Left and right walls are needed for a wooden battery box that hangs by its roof under a rover. The box is 580 mm long and 297 mm high. Roof and floor are boards 20 mm thick that lie between the walls, flush with their upper and lower edges. The front board, also 20 mm thick, stands between them from 20 to 40 mm behind the walls' front edge. The rear stays open.

Batteries and floor hang from the roof through these walls, and over rough ground each carries up to 400 N. The box must come apart for repair, outdoors. Twenty walls are wanted yearly.

Each wall is a tie between floor and roof, so its screws decide it. Three along the top and three along the bottom share 400 N, about 133 N each, in shear. They sit 10 mm from the edges, in the middle of the boards behind them. Two more, 30 mm from the front edge, hold the front board.

Plywood 20 mm thick gives a 4 mm countersunk screw a firm seat and keeps the open-ended box square. Screws without glue allow repair. The clearance holes are 4.5 mm, so the screw draws the joint tight.

The hole pattern is the same from top and bottom. Turned over, the piece therefore fits the other side, and one program serves both.

The board is routed to 580 x 297 mm, drilled and countersunk from its outer face in one set-up, then varnished.

The model, in build123d:

```python
"""Battery box side."""

from build123d import *

X = Vector(1, 0, 0)
Z = Vector(0, 0, 1)
CUT = Mode.SUBTRACT
PILOT = {2.2: 1.8, 2.9: 2.3, 3.9: 3.1, 3: 2, 4: 2.8}  # pilot holes of tapping and wood screws
UNDER = 530  # underside of the lower frames
STRAP_T = 5
CRATE, CRATE_T = (-840, -590, 420, 1000, 228, UNDER - STRAP_T), 20
CRATE_SCREW = (4, 45)


def on(point, way=Z, across=None):
    """The place at a point whose z points along way."""
    return Location(Plane(origin=Vector(point), z_dir=Vector(way), x_dir=across))


def block(x0, x1, y0, y1, z0, z1, mode=Mode.ADD):
    with Locations(((x0 + x1) / 2, (y0 + y1) / 2, (z0 + z1) / 2)):
        Box(abs(x1 - x0), abs(y1 - y0), abs(z1 - z0), mode=mode)


def bosses(d, points, way, length, mode=Mode.ADD):
    with Locations(*[on(p, way) for p in points]):
        Cylinder(d / 2, length, align=(Align.CENTER, Align.CENTER, Align.MIN), mode=mode)


def holes(d, points, way, depth):
    bosses(d, points, way, depth, CUT)


def countersinks(head, points, way):
    with Locations(*[on(p, way) for p in points]):
        Cone(head / 2, 0, head / 2, align=(Align.CENTER, Align.CENTER, Align.MIN), mode=CUT)


def spread(a, b, count, margin):
    return [a + margin + (b - a - 2 * margin) * k / (count - 1) for k in range(count)]


def crate_screws():
    x0, x1, y0, y1, z0, z1 = CRATE
    t = CRATE_T
    spots = [(y, z) for y in spread(y0, y1, 3, 70) for z in (z0 + t / 2, z1 - t / 2)] + [(y0 + 1.5 * t, z) for z in spread(z0, z1, 2, 70)]
    return [on((x, y, z), way) for x, way in ((x0, -X), (x1, X)) for y, z in spots]


def panel(box, screws, size):
    """A board, drawn where it stands in the product: countersunk under the heads of its wood screws, piloted under their tips."""
    block(*box)
    d, length = size
    low, high = Vector(box[::2]), Vector(box[1::2])

    def inside(point):
        return all(a < v < b for a, v, b in zip(low, point, high))

    for screw in screws:
        head, way = screw.position, -screw.z_axis.direction
        if inside(head + way):
            holes(d + 0.5, [head], way, length)
            countersinks(2 * d + 0.4, [head], way)
        elif inside(head + way * length):
            holes(PILOT[d], [head], way, length + 2)


x0, x1, y0, y1, z0, z1 = CRATE
with BuildPart() as p:
    panel((x1 - CRATE_T, x1, y0, y1, z0, z1), crate_screws(), CRATE_SCREW)

result = p.part
```
